A round radar stands on a drone's nose and must look out above the bodywork. Design the pedestal. Datum: centre of the flat seat on the nose cover, x rearward, z up.

The seat is 82 mm across. Its skin is 2.5 mm thick, with a 30 mm cable hole in the middle and three holes on a 29 mm radius, at 0°, 120° and 240°, which taper from 4.7 mm at the seat to 3.9 mm at the underside; screws come from below. The radar weighs 230 g, is 64 mm across and stands at z = 61. It has M3 threads at (4, ±22) and a lead in the middle of its underside. A dome, 76 mm outside and 72 mm inside, is bonded on at z = 55.

A compass, 16 x 24 x 9 mm, needs a dry place inside, centred 22 mm ahead of the axis. Sun, rain and spray act on the outside. One per drone, 20,000 a year.

The load is small: 230 g at 5 g is 11 N. Weather and neat seats matter more, so this is a moulding in ASA, which keeps its surface in sunlight.

It is a hollow cone, 80 mm across at the foot and 76 mm at the top, with walls near 2.4 mm. The taper lets it off the core and brings the outside flush with the dome. Above z = 55 a low spigot, 71.8 mm at its foot, centres the dome while the adhesive sets. A small step below leaves an even groove at the seam.

The deck is 2.5 mm thick, with its top at z = 61. Holes let M3 screws reach the radar from below, and a 24 mm opening passes the lead. The compass is bonded under the deck, sheltered by the cone.

Three posts take self-tapping screws from below. They are cored from the top as well, so they do not leave thick spots. Two shallow flutes are cut toward the front.

The model, in FreeCAD:

```python
"""Radar base."""

import math
import FreeCAD as App
import Part
from FreeCAD import Vector

RADAR_D = 76
RADAR_Z = 606
SIGNS = (-1, 1)
GATE_FLAT = 0.6  # where a gate is trimmed off a round rim
WALL_ROOT, RIB_ROOT = 1.3, 0.8  # inside radii of the mouldings, between walls and at ribs


def sin(a):
    return math.sin(math.radians(a))


def cos(a):
    return math.cos(math.radians(a))


def tan(a):
    return math.tan(math.radians(a))


def rounded_path(points):
    """Closed path of lines through (radius, z) or (radius, z, corner radius), joined by arcs."""
    spots, runs = [Vector(p[0], 0, p[1]) for p in points], []
    for k, p in enumerate(points):
        if len(p) < 3:
            runs.append([spots[k]])
            continue
        a = (spots[k - 1] - spots[k]).normalize()
        b = (spots[(k + 1) % len(spots)] - spots[k]).normalize()
        half = math.degrees(a.getAngle(b)) / 2
        middle = (a + b).normalize()
        runs.append([spots[k] + a * (p[2] / tan(half)),
                     spots[k] + middle * (p[2] / sin(half) - p[2]),
                     spots[k] + b * (p[2] / tan(half))])
    edges = []
    for k, run in enumerate(runs):
        if len(run) == 3:
            edges.append(Part.Arc(*run).toShape())
        edges.append(Part.LineSegment(run[-1], runs[(k + 1) % len(runs)][0]).toShape())
    return Part.Wire(edges)


def oblong(x0, x1, y0, y1, z):
    return Part.makePolygon([Vector(x0, y0, z), Vector(x1, y0, z), Vector(x1, y1, z),
                             Vector(x0, y1, z), Vector(x0, y0, z)])


def spun(points):
    """Revolves an outline of (radius, z)."""
    return Part.Face(rounded_path(points)).revolve(Vector(0, 0, 0), Vector(0, 0, 1), 360)


def boss(d, z0, z1, draft, spots):
    """Round bosses, d across at z0."""
    height = abs(z1 - z0)
    along = Vector(0, 0, math.copysign(1, z1 - z0))
    return [Part.makeCone(d / 2, d / 2 - height * tan(draft), height, Vector(x, y, z0), along) for x, y in spots]


RADAR_SEAT, RADAR_SCREWS = 551, [(29 * cos(a), 29 * sin(a)) for a in (0, 120, 240)]
RADAR_DECK, RADAR_UNIT_SCREWS = RADAR_Z - RADAR_SEAT + 6, [(4, -22), (4, 22)]
RADAR_FLUTE = (37, 15)  # angle off the nose, and height of its ledge

r, high = RADAR_D / 2, RADAR_Z - RADAR_SEAT
part = spun([(r + 2, 0), (r, high - 1.5), (r - 0.9, high - 1.5), (r - 1, high), (r - 2.1, high), (r - 2.2, RADAR_DECK), (12, RADAR_DECK),
             (12.1, RADAR_DECK - 2.5), (r - 4.4, RADAR_DECK - 2.5, WALL_ROOT), (r - 4.3, high - 3.5), (r - 2.3, high - 3.5, RIB_ROOT), (r - 0.4, 0)])

# the flutes widen upward by their draft
z0, z1 = RADAR_FLUTE[1], high - 2
grow = (z1 - z0) * tan(0.6)
flute = Part.makeLoft([oblong(r + 0.55, r + 4, -4, 4, z0),
                       oblong(r + 0.55 - grow, r + 4 + grow, -4 - grow, 4 + grow, z1)], True, True)
for s in SIGNS:
    part = part.cut(flute.rotated(Vector(0, 0, 0), Vector(0, 0, 1), 180 + s * RADAR_FLUTE[0]))

part = part.cut(Part.makeBox(100, 10, 100, Vector(-50, r + 2 - GATE_FLAT / 2, -10)))
part = part.multiFuse(boss(7, 0, RADAR_DECK - 2, -0.5, RADAR_SCREWS)).removeSplitter()
holes = boss(2.9, -0.5, 12, 0.5, RADAR_SCREWS)
holes += boss(4.8, RADAR_DECK + 0.5, 15, 0.5, RADAR_SCREWS)
holes += boss(3.5, RADAR_DECK + 0.5, RADAR_DECK - 3, 1, RADAR_UNIT_SCREWS)
for hole in holes:
    part = part.cut(hole)

result = part
Part.show(result)
```
